A remote control has eight push buttons, 1,600,000 a year in all, each of which passes a finger's press to a tactile switch below it. Taking the top of the switch's 3.5 mm plunger as zero, the button slides in a sleeve of the front shell whose bore is 6.7 mm at its lower end, 1.4 mm up, and narrows to about 6.6 mm at the shell's face, 5 mm up, or 5.3 mm at the four lower buttons, where the face is raised. The switch moves 0.25 mm at 1.6 N; the button must not fall out, must not load the switch at rest, and goes in from behind before the board is fitted.

With only 0.25 mm of travel, a button that binds or leans on its switch would fail at once. I make it 6.3 mm across, at least 0.3 mm smaller than the bore, and give it a flange of 7.8 mm that cannot pass the sleeve. The flange is 1 mm thick, so 0.4 mm stays free under the sleeve, which therefore never presses the button onto its switch.

Its slightly domed top is at 7 mm, which leaves it 2 mm proud of the face, or 1.7 mm at the four lower buttons, and easy to find by touch.

It is an ABS moulding, parted under the flange and gated there, out of sight. Solid, it would be over 6 mm thick and would sink, so I core it to 1 mm walls. A web of about 1 mm stays across the middle, because something has to meet the plunger.

The model, in build123d:

```python
"""Button. z runs up from the seam of the remote's shells: the top of the switch's plunger, the brief's zero, is at z = 6."""

import math
from build123d import *

DRAFT = 0.7  # degrees, on core and web; the stem is drawn with about as much, the flange's short rim with none
BUTTON_D = 6.3
BUTTON_TOP = 13
BUTTON_FLANGE = 7.8
TACT_H = 9.5
PAD_BOARD_Z = -3.5


def turned(*profile):
    """A profile of (radius, z) revolved about z."""
    with BuildPart() as part:
        with BuildSketch(Plane.XZ) as section:
            with BuildLine():
                Polyline(*profile, close=True)
            make_face()
        revolve(section.sketch, Axis.Z)
    return part.part


def pin(r, z0, z1, draft=DRAFT):
    """A round boss or hole of radius r at z0, which narrows toward z1."""
    return turned((0, z0), (r, z0), (r - abs(z1 - z0) * math.tan(math.radians(draft)), z1), (0, z1))


def pad(outline, z0, z1, draft=DRAFT):
    """An outline (corners or a sketch) at z0, extruded to z1 and narrowing on the way."""
    if isinstance(outline, list):
        area = sum(a[0] * b[1] - a[1] * b[0] for a, b in zip(outline, outline[1:] + outline[:1]))
        face = Face(Wire.make_polygon([(x, y, 0) for x, y in (outline if area > 0 else outline[::-1])]))
    else:
        face = outline.faces()[0]
    if face.normal_at().Z * (z1 - z0) < 0:
        face = -face
    with BuildPart() as part:
        extrude(Pos(0, 0, z0) * face, abs(z1 - z0), taper=draft)
    return part.part


def block(x0, x1, y0, y1, z0, z1, draft=DRAFT):
    return pad([(x0, y0), (x1, y0), (x1, y1), (x0, y1)], z0, z1, draft)


foot, r = PAD_BOARD_Z + TACT_H, BUTTON_D / 2
with BuildPart() as button:
    with BuildSketch(Plane.XZ):
        with BuildLine():
            Polyline((0, foot), (BUTTON_FLANGE / 2, foot), (BUTTON_FLANGE / 2, foot + 1), (r, foot + 1), (r - 0.06, BUTTON_TOP - 0.9))
            TangentArc((r - 0.06, BUTTON_TOP - 0.9), (r - 0.7, BUTTON_TOP - 0.15), tangent=(-0.02, 1))
            TangentArc((0, BUTTON_TOP), (r - 0.7, BUTTON_TOP - 0.15), tangent=(1, 0))
            Line((0, BUTTON_TOP), (0, foot))
        make_face()
    revolve(axis=Axis.Z)
    with BuildPart(mode=Mode.SUBTRACT):  # cored, but for the web that meets the switch
        add(pin(r - 1, foot, BUTTON_TOP - 1.3))
        add(block(-r, r, -0.6, 0.6, BUTTON_TOP, foot - 0.1), mode=Mode.SUBTRACT)

result = button.part
```
